Along one side of a laser cutter's bed, a drag chain feeds cables and hoses to the moving gantry. It needs a bed to lie on. Four welded cross members, 80 mm wide, carry it; their centres are at 0, 1215, 2430 and 3645 mm, and can be off by a few millimetres. A thin screen is welded across each outer member, 30.5 mm beyond its centre, which leaves 3706 mm between the two.

A wall stands along one side. Measured from it, the chain's centre is at 40 mm and the chain is 64 mm wide. Room ends at 120 mm, and a moving belt passes 50 mm above the members. The chain's fixed end takes two M4 screws on its centreline, at 1900 and 1920 mm. When the gantry is at the rear, the chain lies from there back to about 200 mm. Cables and hoses come up from below at 2060 and 3370 mm. The air is dusty and smoky. One per machine, 100 a year.

The tray has to bridge 1135 mm between members, so a flat strip won't do. I fold a shallow channel from 2 mm galvanised sheet, 93 mm wide and 25 mm high. The sides stiffen it, and they stay well under the belt. The one by the wall stops the chain after 5 mm; the other is 20 mm away, so on that side only the chain's own stiffness keeps it off the screw heads. Galvanised sheet needs no paint.

The folds have a 5 mm inside radius, so the chain lies on flat metal. The fixing screws stand in a row beside it, 78 mm from the wall, where their heads clear the chain's side by about 1 mm. Each sits in a slot with 8 mm of slide along the tray, because the welded members won't be exactly on pitch.

Two 140 x 58 mm windows with rounded corners let the cables and hoses up. Their bare cut edges could chafe through a cable, so I have slotted nylon edging for 2 mm sheet clipped all round both before the cables are laid. It bends round the 8 mm corners. It has to be a low one that reaches less than 5 mm over the sheet, because the fold by the wall begins there. Two pressed-in M4 nuts hold the chain's end, so it is screwed down from above. At 3695 mm the tray ends on the outer members, with 5.5 mm to the screen at each end. A tray of 3705 mm would have only 0.5 mm there, and with the members a few millimetres off, it might not go in. If both outer members stand 4 mm inward, as far as the slots allow, this one still has 3 mm to spare in all. The edging isn't modelled.

The model, in build123d:

```python
"""Chain tray.

x runs along the bed, with the first member's centre at 270; y runs away from the wall, which is at 768; z runs up, with the members' tops at 630.
"""

from build123d import *

UP = (0, 0, 1)
FRONT = (1, 0, 0)
FAR = (0, 1, 0)
ON_BASE = (Align.CENTER, Align.CENTER, Align.MIN)
CLEAR = {3: 3.4, 4: 4.5, 5: 5.5, 6: 6.6, 8: 9, 10: 11}
CLINCH = {3: (4.2, 6.3, 1.5), 4: (5.4, 7.9, 2), 5: (6.4, 8.7, 2)}  # shank, body, its height
WELD_SLIDE = 8  # long pieces meet the welded base with slots
STIFF = 2
LONG_R = 5
LEG_X = (270, 2075, 3880)
TIE = 80
CROSS_PITCH, CROSS_Z = 1215, 550
CROSS_X, CROSS_TOP = [LEG_X[0] + k * CROSS_PITCH for k in range(4)], CROSS_Z + TIE
BED_MID = (CROSS_X[0] + CROSS_X[3]) / 2
TRAY_L = 3695  # 5.5 short of the screen at each end
TRAY_Y, TRAY_H, TRAY_SCREW_Y, TRAY_HOLES = (769, 862), 25, 846, (2330, 3640)
Y_CHAIN, Y_CHAIN_Y, Y_CHAIN_ENDS, Y_CHAIN_BEND = (64, 30, 60, 40), 808, (2200, 2560), 1510  # width, height, radius, pitch


def listed(value):
    return value if isinstance(value, (list, tuple)) else [value]


def facing(point, way, x=None):
    """The place at a point whose z points that way."""
    return Location(Plane(point, x or (FAR if abs(way[0]) > 0.9 else FRONT), way))


def seats(way, xs, ys, zs):
    """A grid of places that face one way."""
    return [facing((x, y, z), way) for y in listed(ys) for x in listed(xs) for z in listed(zs)]


def pair(span, middle=0):
    return [middle - span / 2, middle + span / 2]


def on(homes, places):
    """The places, carried along by each home."""
    return [home * at for home in listed(homes) for at in listed(places)]


def raised(places, height):
    return on(places, Pos(0, 0, height))


def boss(d, z0, z1, places=Pos(), mode=Mode.ADD):
    with Locations(*raised(places, z0)):
        Cylinder(d / 2, z1 - z0, align=ON_BASE, mode=mode)


def drill(d, depth, places):
    boss(d, -depth, 0, places, Mode.SUBTRACT)


def slots(d, slide, depth, places, turn=0):
    with BuildSketch(*listed(places)) as sketch:
        SlotCenterToCenter(slide, d, rotation=turn)
    for face, at in zip(sketch.sketch.faces(), listed(places)):
        extrude(face, depth, dir=-at.z_axis.direction, mode=Mode.SUBTRACT)


def windows(w, h, r, depth, places):
    for at in listed(places):
        with BuildSketch(at) as sketch:
            RectangleRounded(w, h, r)
        extrude(sketch.sketch, -depth, mode=Mode.SUBTRACT)


def outline(points, plane=Plane.XY):
    """A polygon, anticlockwise; a third number rounds that corner."""
    with BuildSketch(plane) as sketch:
        Polygon(*[p[:2] for p in points], align=None)
        for p in points:
            if len(p) > 2:
                fillet(sketch.vertices().sort_by_distance(p[:2])[0], p[2])
    return sketch.sketch


def folded(points, t, plane, radius=None):
    """The section of folded sheet. The metal lies left of the points; a third number is that corner's own inside radius."""
    face = [Vector(*p[:2]) for p in points]
    lefts = [Vector(0, 0, 1).cross((b - a).normalized()) for a, b in zip(face, face[1:])]
    front, back = [points[0]], [tuple(face[0] + lefts[0] * t)[:2]]
    for p, corner, a, b in zip(points[1:], face[1:], lefts, lefts[1:]):
        r, to_left = p[2] if len(p) > 2 else radius or t, a.cross(b).Z > 0
        front.append((*p[:2], r + t * to_left))
        back.append((*tuple(corner + (a + b) * (t / (1 + a.dot(b))))[:2], r + t * (not to_left)))
    return outline([*front, points[-1], tuple(face[-1] + lefts[-1] * t)[:2], *back[::-1]], plane)


Y_CHAIN_AT = facing((Y_CHAIN_BEND, Y_CHAIN_Y, CROSS_TOP + STIFF), UP, FRONT)


def chain_seats(reach):
    """Two screws in the open end of a drag chain's lower run."""
    return seats(UP, pair(20, reach - 20), 0, 2)


TRAY_SCREWS = seats(UP, CROSS_X, TRAY_SCREW_Y, CROSS_TOP + STIFF)
Y_CHAIN_FOOT = on(Y_CHAIN_AT, chain_seats(Y_CHAIN_ENDS[0] - Y_CHAIN_BEND))

with BuildPart() as tray:
    extrude(folded([(TRAY_Y[0], CROSS_TOP + TRAY_H), (TRAY_Y[0], CROSS_TOP), (TRAY_Y[1], CROSS_TOP), (TRAY_Y[1], CROSS_TOP + TRAY_H)],
                   STIFF, Plane.YZ.offset(BED_MID), LONG_R), TRAY_L / 2, both=True)
    windows(140, Y_CHAIN[0] - 6, 8, STIFF, seats(UP, TRAY_HOLES, Y_CHAIN_Y + 2, CROSS_TOP + STIFF))  # slotted nylon edging goes all round both
    slots(CLEAR[5], WELD_SLIDE, STIFF, TRAY_SCREWS)
    drill(CLINCH[4][0], 2 + STIFF, Y_CHAIN_FOOT)

result = tray.part
```
